Two free-turning plastic wheels, 135 mm apart between centres, need an endless track that grips the floor and makes both turn together. Each wheel has two smooth rims, 52 mm in diameter and 1.4 mm wide, centred 7.5 mm to each side of the wheel's middle plane; between them, spokes reach out to 21.5 mm radius. A frame rail can come within 13 mm of that plane. The track must pass 27 N·mm to or from a wheel that carries 0.73 N, taking friction as 0.4. It must stay on in both directions, and there is no tension adjuster. Customers fit it by hand and run it on dry indoor floors. Make 40,000 a year.

With smooth rims and no adjuster, the grip must come from the track's own stretch. I mould it in TPE, 75 Shore A, as one closed loop of 426 mm inside; the wheels need 433 mm, so it sits 1.8% stretched. I estimate 0.87 N a run once relaxed, which passes about 33 N·mm with the wheel's load. Samples must prove the tension.

The loop has 47 crowned slats, 22 mm wide and 2.7 mm thick in the middle, on four strips. The strips leave 3 mm windows over the rims, so the rims bear on the slats.

Under each slat two lugs, 3 mm high, run between the discs with 0.4 mm of side room at the root and 1.5 mm over the spokes. Climbing a rim would take π × 3 = 9.4 mm more loop.

A core forms the inside, and two plates draw along the slats. The strips' backs slope 3° for them.

The part in CadQuery (millimetres):

```python
"""Track. The loop lies in the xy plane, long in y."""

import math
import cadquery as cq

GRID = 5
DISC_D = 52
DISC_AT = 7.5  # from the middle of the wheel
TRACK_W = 22
TRACK_GRIP = 1.2
SLAT_COUNT = 47
SLAT_L = 5.8
SLAT_T = 2.7
SLAT_CROWN = 0.6
SLAT_BEVEL = 0.8
SLAT_PHASE = -0.2  # pitches from the middle of the straight run on the +x side to a slat
DIMPLE_DEPTH = 0.15  # of the two oval dimples in each tread
DIMPLE_R = 1  # of a dimple's floor, along the track
DIMPLE_SWEEP_R = 6  # of the arc on which the centre of that radius runs across the track
STRIP_T = 1.4  # over the rims
STRIP_DRAFT = 3  # degrees: the strips' backs fall toward the track's edges, where the mould shuts on the windows
STRIPS = ((4, 6), (9, 10.5))  # edges, to each side of the middle
LUG_GAP = 5  # between the two rows of guide lugs
LUG_W = 4
LUG_L = 4
LUG_H = 3  # to climb a rim the lugs must stretch the loop by 9 mm, which more than doubles its tension
LUG_TAPER = 10  # degrees
WHEELBASE = 27 * GRID
TRACK_R = DISC_D / 2 - TRACK_GRIP
LUG_SPAN = LUG_GAP + LUG_W


def slat_places():
    """Even steps round the loop: each origin lies on the inner face, with x outward and y along the track."""
    bend_r = TRACK_R + STRIP_T / 2
    half_loop = WHEELBASE + math.pi * bend_r
    places = []
    for k in range(SLAT_COUNT):
        half, run = divmod(WHEELBASE / 2 + (k + SLAT_PHASE) * 2 * half_loop / SLAT_COUNT, half_loop)
        wrap = math.degrees(max(run - WHEELBASE, 0) / bend_r)
        side = cq.Location((0, 0, 0), (0, 0, 1), 180 * half)
        centre = cq.Location((0, min(run, WHEELBASE) - WHEELBASE / 2, 0), (0, 0, 1), wrap)
        places.append(side * centre * cq.Location((TRACK_R, 0, 0)))
    return places


def slat():
    """A crowned tread bar, with stock under it for the curve of the inner face."""
    edge, end = TRACK_W / 2, SLAT_T - SLAT_CROWN
    over_lug = SLAT_T - SLAT_CROWN * (LUG_SPAN / TRACK_W) ** 2
    bar = (
        cq.Workplane("XZ")
        .moveTo(end, edge)
        .lineTo(-STRIP_T, edge)
        .lineTo(-STRIP_T, -edge)
        .lineTo(end, -edge)
        .threePointArc((SLAT_T, 0), (end, edge))
        .close()
        .extrude(SLAT_L / 2, both=True)
        .edges("%CIRCLE")
        .chamfer(SLAT_BEVEL)
    )
    for side in (-1, 1):
        centre = (over_lug - DIMPLE_DEPTH + DIMPLE_R + DIMPLE_SWEEP_R, 0, side * LUG_SPAN / 2)
        bar = bar.cut(
            cq.Workplane("XY", origin=centre)
            .moveTo(DIMPLE_SWEEP_R, 0)
            .circle(DIMPLE_R)
            .revolve(360, (0, 0, 0), (0, 1, 0))
        )
    return bar


def loop(radius, z=0):
    """The outline of the track at this distance from the axles."""
    return cq.Workplane("XY", origin=(0, 0, z)).slot2D(WHEELBASE + 2 * radius, 2 * radius, 90)


def band():
    """All that lies within the backs of the strips."""
    middle = loop(TRACK_R + STRIP_T + DISC_AT * math.tan(math.radians(STRIP_DRAFT)))
    return middle.extrude(STRIPS[-1][1], both=True, taper=STRIP_DRAFT)


def along_track(part, places):
    """A copy of the part at each place."""
    return cq.Workplane("XY").pushPoints(places).eachpoint(lambda place: part.val().moved(place))


tread, places, backs = slat(), slat_places(), band()
track = cq.Workplane("XY")
for side in (-1, 1):
    for near, far in STRIPS:
        track = track.union(loop(TRACK_R + SLAT_T, side * near).extrude(side * (far - near)))
track = (
    track.intersect(backs)
    .union(along_track(tread, places))
    .cut(loop(TRACK_R).extrude(TRACK_W, both=True))
)

# Two guide lugs under each slat run between the discs of the wheels and keep the track on
lugs = (
    cq.Workplane("ZY", origin=(STRIP_T / 2, 0, 0))
    .pushPoints([(-LUG_SPAN / 2, 0), (LUG_SPAN / 2, 0)])
    .rect(LUG_W, LUG_L)
    .extrude(LUG_H + STRIP_T / 2, taper=LUG_TAPER)
)
track = track.union(along_track(lugs, places))

result = track
```
